The front wheel of a rubber track must move to tension the track and to take it off. Design the piece that carries its axle on the hull's flat side. The datum is the wheel's axis in its normal place.

- The axle is 35 mm across and square to the hull. The wheel's middle is 115 out from the hull.
- The hull has four M10 threads, 39 and 71 aft, 36 above and below the axis.
- The wheel moves 8 forward and 45 aft.
- An M10 tensioning screw pulls from ahead, 36 above the axis and 10 out from the hull.
- A fixed post, 32 across, stands 142 aft and 4 up.
- The track's edge runs 25 from the hull. The inner face of its upper run passes 48 above the axis.
- Track pull on the wheel reaches 3.5 kN, aft.
- 200 a year, for mud and water.

A flat plate does this job: S355, 20 mm thick, which leaves 5 to the track. The blank, 122 x 100, is laser-cut with the 35.3 hole into which the axle is welded.

Two slots 11 wide are milled 36 above and below the axis. Their end centres are at -6 and 79, exactly the bolts' places after 45 aft and 8 forward. Washers bridge them. With the bolts' heads they stand 8.4 off the plate, 3.4 past the track's edge, but inside its loop: the upper washers lie 2 under the track.

The pull acts 115 out, so it tips the plate with 402 N m. With the wheel fully forward, the front bolts take about 4.1 kN each. Between the slots and edges 78 mm of plate remain, stressed to 77 MPa.

The tensioning screw enters the front edge at half the thickness. It has 18.5 mm of thread, and its tip runs on into the upper slot. A round notch of 21 radius in the rear edge lets the plate pass the post when fully back. Loosened, the plate hangs 0.5 lower, by the bolts' play in the slots, and then has only 0.9 to spare, so the post must stand true. A notch of 20 radius would clear the post by 0.4 with the bolts centred in the slots' width, but with the plate hanging its upper lip would meet the post 0.3 short of full travel.

The part in FreeCAD (millimetres):

```python
"""Idler slide. The origin is on the wheel's axis; x runs aft, y up and z through the plate, so LEFT points aft here."""

import FreeCAD as App
import Part
from FreeCAD import Vector

SLIDE_T, SLIDE_W, SLIDE_ENDS, SLIDE_ROW, SLIDE_BOLT_Y = 20, 100, (-30, 92), 36, (39, 71)  # from the idler's axis
SLIDE_BACK, SLIDE_FORWARD = 45, 8  # the idler's travel to take the track off, and to tension it
LEFT = Vector(1, 0, 0)
SIDES = (1, -1)


def drill(part, holes):
    """Cuts the holes in the part."""
    return part.cut([Part.makeCylinder(d / 2, depth + 0.5, at - way * 0.5, way) for d, at, way, depth in holes])


BEARING_6007 = (35, 62, 14)
AXLE_D = BEARING_6007[0]
SLIDE_SLOT = (SLIDE_BOLT_Y[0] - SLIDE_BACK, SLIDE_BOLT_Y[1] + SLIDE_FORWARD)
SLIDE_HOLES = [(10, Vector(SLIDE_ENDS[0], SLIDE_ROW, SLIDE_T / 2), LEFT, SLIDE_SLOT[0] - SLIDE_ENDS[0] - 2)]  # the jack screw's tip runs on in the slot


def slide_blank():
    blank = Part.makeBox(SLIDE_ENDS[1] - SLIDE_ENDS[0], SLIDE_W, SLIDE_T, Vector(SLIDE_ENDS[0], -SLIDE_W / 2, 0))
    corners = [e for e in blank.Edges if e.BoundBox.ZLength > SLIDE_T / 2]
    blank = blank.makeFillet(6, corners)
    bore = Part.makeCylinder(AXLE_D / 2 + 0.15, SLIDE_T)
    post = Part.makeCylinder(21, SLIDE_T, Vector(SLIDE_ENDS[1] + 4, 0, 0))  # room for the front damper's post, also when the loosened plate hangs on its bolts
    return blank.cut([bore, post])


def slide_slots():
    slots = []
    r = 11 / 2
    x0, x1 = SLIDE_SLOT
    for s in SIDES:
        y = s * SLIDE_ROW
        outline = Part.Wire([
            Part.LineSegment(Vector(x0, y - r, 0), Vector(x1, y - r, 0)).toShape(),
            Part.Arc(Vector(x1, y - r, 0), Vector(x1 + r, y, 0), Vector(x1, y + r, 0)).toShape(),
            Part.LineSegment(Vector(x1, y + r, 0), Vector(x0, y + r, 0)).toShape(),
            Part.Arc(Vector(x0, y + r, 0), Vector(x0 - r, y, 0), Vector(x0, y - r, 0)).toShape(),
        ])
        slots.append(Part.Face(outline).extrude(Vector(0, 0, SLIDE_T)))
    return slots


slide = slide_blank().cut(slide_slots())
slide = drill(slide, SLIDE_HOLES)

result = slide.removeSplitter()
Part.show(result)
```
